The lug is the moving half of a hood hinge, and also stops the hood at 95°. One drawing should serve left and right; with two per robot that makes 600 a year.

Datum, hood shut: the pivot axis at the lug's outer end face; x inward, y back, z up.
- Hinge screw: shoulder 5.97 mm, entering 8 mm, then 9 mm of M5. The bracket's bush is centred 4.5 mm outside the end face.
- Hood: a 4 mm angle whose rear face is at y −7, z −8 to 7; M4 clearance holes at z −1.5, x 25 and 35.
- Stop, hood open: a fixed pad with its rear face at y 0.5, z −22 to −12, x 0.5 to 18.5.
- Below: the bracket's web, which backs the pad, has its top at z −8.5 and its rear face at y −2.5; from z −25 down it reaches further back.

A push on the open hood puts 710 N on the pad and on the hinge screw.

A bar 60 long and 13 high, with a heel behind it, is milled to its outline from 6061. The 13 mm leaves 3.5 mm above and below the shoulder's bore, and 2 mm over the web. The slope up to the heel leaves 3.2 mm beside the bore.

Shut, the heel points backward, 21.9 mm from the axis. Its underside is cut at 5°, so after 95° it lies flat on the pad. At its root it is 5.2 thick: 710 x 7.5 / 80 = 67 MPa, counting only the pad's 18 mm of width, before the 6.5 mm fillet helps.

The shoulder goes into a reamed seat, so the thread takes no bending. Over the 6.5 mm between the seat's lead-in and the shoulder's tapered end, the seat bears 18 MPa from the force and 139 from its moment, 157 in all.

Both ends have the same seat and thread, and the angle's two screws sit in the middle, 10 apart. So the lug fits either side. The end holes stop 2 mm short of the front ones.

The model, in FreeCAD:

```python
"""Hinge lug, as it lies with the hood shut. x = 0 is its middle, so its end faces are at x -30 and 30; the pivot axis is at y 369, z 376."""

import math

import FreeCAD as App
import Part
from FreeCAD import Vector

PITCH = {3: 0.5, 4: 0.7, 5: 0.8, 6: 1, 10: 1}  # M10 is a fine thread, which the lug doesn't have
LEAD_IN = 0.5
ANGLE_BACK = 362
PIVOT_Y, PIVOT_Z, PIVOT_R, HOOD_OPEN = 369, 376, 6.5, 95
BRACKET_YS = (362.5, 403)
LUG_W, LUG_SCREW_PITCH, LUG_SCREW_Z = 60, 10, 374.5
HEEL_L, HEEL_ROOT, STOP_T, STOP_PAD = 22, 9.5, 4, (18, 10, 3)  # the lug's heel lands on a pad on the bracket's web when the hood is open
SHOULDER_D = 6
SHOULDER_SEAT = 8
HINGE_THREAD = 9
REAR = Vector(0, 1, 0)
SIDES = (-1, 1)


def span(middle, size):
    return middle - size / 2, middle + size / 2


def outline(x, corners):
    """A polygon, drawn in (y, z) at x; a third number rounds its corner."""
    points = [Vector(x, c[0], c[1]) for c in corners]
    arcs, ends = [], []
    for i, c in enumerate(corners):
        p = points[i]
        if len(c) == 2:
            arcs.append(None)
            ends.append((p, p))
            continue
        r = c[2]
        u = (points[i - 1] - p).normalize()
        v = (points[(i + 1) % len(points)] - p).normalize()
        half = u.getAngle(v) / 2
        start = p + u * (r / math.tan(half))
        end = p + v * (r / math.tan(half))
        middle = p + (u + v).normalize() * (r / math.sin(half) - r)
        arcs.append(Part.Arc(start, middle, end).toShape())
        ends.append((start, end))
    edges = []
    for i, arc in enumerate(arcs):
        if arc:
            edges.append(arc)
        edges.append(Part.LineSegment(ends[i][1], ends[(i + 1) % len(ends)][0]).toShape())
    return Part.Face(Part.Wire(edges))


def holes(shape, points, way, d, depth):
    for p in points:
        shape = shape.cut(Part.makeCylinder(d / 2, depth, p, way))
    return shape


def tapped(shape, points, way, d, depth):
    """Blind threads; the tap drill goes three pitches further."""
    shape = holes(shape, points, way, d, depth)
    return holes(shape, points, way, round(d - PITCH[d], 1), depth + 3 * PITCH[d])


def seats(shape, points, way, d, depth):
    """Bores that locate something, each with a lead-in."""
    shape = holes(shape, points, way, d, depth)
    for p in points:
        shape = shape.cut(Part.makeCone(d / 2 + LEAD_IN, d / 2, LEAD_IN, p, way))
    return shape


def shut(y, z):
    """Where a point of the open hood lies when the hood is shut."""
    arm = App.Rotation(Vector(0, 0, 1), HOOD_OPEN).multVec(Vector(y - PIVOT_Y, z - PIVOT_Z, 0))
    return PIVOT_Y + arm.x, PIVOT_Z + arm.y


(low, high), pad = span(PIVOT_Z, 2 * PIVOT_R), BRACKET_YS[0] + STOP_T + STOP_PAD[2]
root, tip = (shut(pad, PIVOT_Z - run) for run in (HEEL_ROOT, HEEL_L))
profile = outline(-LUG_W / 2, [(ANGLE_BACK, low), (PIVOT_Y + 2.5, low, 3), (*root, 6.5), tip, (tip[0], high, 3), (ANGLE_BACK, high)])
lug = profile.extrude(Vector(LUG_W, 0, 0))
for s in SIDES:  # one lug serves either side
    pivot, inward = Vector(s * LUG_W / 2, PIVOT_Y, PIVOT_Z), Vector(-s, 0, 0)
    lug = seats(lug, [pivot], inward, SHOULDER_D, SHOULDER_SEAT)
    lug = tapped(lug, [pivot], inward, 5, SHOULDER_SEAT + HINGE_THREAD + 1.5)
lug = tapped(lug, [Vector(x, ANGLE_BACK, LUG_SCREW_Z) for x in span(0, LUG_SCREW_PITCH)], REAR, 4, 7.5)

result = lug
Part.show(result)
```
